- Purpose: close the body of a quadcopter and carry its 1.45 kg battery.
- Datum: body centre, x across, y aft, in mm.
- Below: ten M3 standoffs at (±20.5, ±37.5), (±20.5, -114.5), (±20.5, 102) and (±12, 130).
- Two upright camera cheeks, 3 mm thick, end in tabs 8 mm long and 2.8 mm deep at (±14.5, -108).
- Above: the battery, 56 x 150 mm, centred at y = 41, on a pad 34 mm wide. Two 30 mm straps pass round battery and plate at y = 5 and y = 66, and must not creep along.
- A satellite receiver sits over (0, -90); its lead goes down into the body.
- At full thrust the aircraft feels 57 m/s², gravity included, so the battery presses with 82 N.
- Build rate: 500 a year.

The battery's 82 N spreads over its 136 mm pad as 0.6 N/mm. Between standoffs 75 mm apart that bends the plate with 0.6 x 75² / 8 = 422 N mm. At the narrowest section, 22 mm of material 3 mm thick, the stress is 13 MPa. Phenolic laminate carries that, and it is routed from sheet.

The sides run at 42 mm wide and swell into ears round eight of the ten standoff holes. At each strap the edge steps in by 2 mm over a length of 32 mm, so a 30 mm strap drops in and can't creep.

Five windows, 16 mm wide, lighten the middle; the front one also passes the receiver's lead. The slots for the cheeks' tabs have cutter reliefs in their long sides, which leaves the ends flat for the tabs to bear on.

The model, in FreeCAD:

```python
"""Top plate."""

import math

import FreeCAD as App
import Part
from FreeCAD import Vector

CORNERS = {"front left": (1, -1), "front right": (-1, -1), "rear right": (-1, 1), "rear left": (1, 1)}
PLATE_T = 3
M3_CLEAR = 3.2
POST_X = 20.5
NOSE_POST, ARM_POST, WAIST_POST, TAIL_POST = (POST_X, -114.5), (POST_X, 37.5), (POST_X, 102), (12, 130)
TOP_EDGE = [(10, -115, 3), (12, -122, 2), (26, -121, 6), (26, -110, 4), (21, -105, 5), (21, -46, 5), (25.5, -42, 4), (25.5, -33, 4), (21, -29, 5)]
TOP_TAIL = [(21, 93, 4), (25.5, 98, 4), (25.5, 106, 4), (17, 114, 6), (17, 136, 5)]
TOP_WINDOWS = [(0, -88, 16, 20), (0, -12, 16, 26), (0, 24, 16, 26), (0, 60, 16, 26), (0, 96, 16, 26)]
CHEEK_X = 13
TAB_L = 8
TAB_PLAY = 0.05
HIGH_TAB_Y = -108
RELIEF_D = 2.4
STRAP_W = 30
STRAP_YS = [5, 66]
STRAP_NOTCH_X = 19


def pair(*points):
    return [(side * x, y) for x, y in points for side in (1, -1)]


def four(*points):
    return [(sx * x, sy * y) for x, y in points for sx, sy in CORNERS.values()]


def both_sides(half):
    return half + [(-x, y, r) for x, y, r in reversed(half)]


def rounded(corners):
    """A polygon through x, y, each corner with its own radius."""
    points = [Vector(x, y, 0) for x, y, r in corners]
    arcs = []
    for i, point in enumerate(points):
        radius = corners[i][2]
        back = (points[i - 1] - point).normalize()
        ahead = (points[(i + 1) % len(points)] - point).normalize()
        half_angle = back.getAngle(ahead) / 2
        setback = radius / math.tan(half_angle)
        middle = (back + ahead).normalize() * (radius / math.sin(half_angle) - radius)
        arcs.append((point + back * setback, point + middle, point + ahead * setback))
    edges = []
    for i, arc in enumerate(arcs):
        edges.append(Part.Arc(*arc).toShape())
        edges.append(Part.LineSegment(arc[2], arcs[(i + 1) % len(arcs)][0]).toShape())
    return Part.Face(Part.Wire(edges))


POSTS = four(ARM_POST) + pair(NOSE_POST, WAIST_POST, TAIL_POST)


def tab_slots(y):
    """The two slots that take the cheeks' tabs. The cutter's reliefs lie in the long sides, so that the tabs bear on the whole of both ends."""
    width, length = PLATE_T + 2 * TAB_PLAY, TAB_L + TAB_PLAY
    w, h, r = width / 2, length / 2, RELIEF_D / 2
    slots = []
    for cx, cy in pair((CHEEK_X + PLATE_T / 2, y)):

        def line(*ends):
            return Part.LineSegment(*[Vector(cx + px, cy + py, 0) for px, py in ends]).toShape()

        def relief(*points):
            return Part.Arc(*[Vector(cx + px, cy + py, 0) for px, py in points]).toShape()

        slots.append(Part.Face(Part.Wire([
            line((-w, -h), (w, -h)),
            relief((w, -h), (w + r, -h + r), (w, -h + 2 * r)),
            line((w, -h + 2 * r), (w, h - 2 * r)),
            relief((w, h - 2 * r), (w + r, h - r), (w, h)),
            line((w, h), (-w, h)),
            relief((-w, h), (-w - r, h - r), (-w, h - 2 * r)),
            line((-w, h - 2 * r), (-w, -h + 2 * r)),
            relief((-w, -h + 2 * r), (-w - r, -h + r), (-w, -h)),
        ])))
    return slots


side, reach = TOP_EDGE[-1][0], STRAP_W / 2 + 1
notches = [c for y in STRAP_YS for c in ((side, y - reach - 3, 2), (STRAP_NOTCH_X, y - reach, 2), (STRAP_NOTCH_X, y + reach, 2), (side, y + reach + 3, 2))]
front, rear = notches[:4], notches[4:]
ear = [(side, 29, 4), (25.5, 33, 4), (25.5, 41, 4), (side, 45, 2)]

up = Vector(0, 0, PLATE_T)
plate = rounded(both_sides(TOP_EDGE + front + ear + rear + TOP_TAIL)).extrude(up)
cuts = []
for x, y, width, length in TOP_WINDOWS:
    window = rounded([(x + sx * width / 2, y + sy * length / 2, 4) for sx, sy in CORNERS.values()])
    cuts.append(window.extrude(up))
cuts += [slot.extrude(up) for slot in tab_slots(HIGH_TAB_Y)]
cuts += [Part.makeCylinder(M3_CLEAR / 2, PLATE_T, Vector(x, y, 0)) for x, y in POSTS]

result = plate.cut(cuts)
Part.show(result)
```
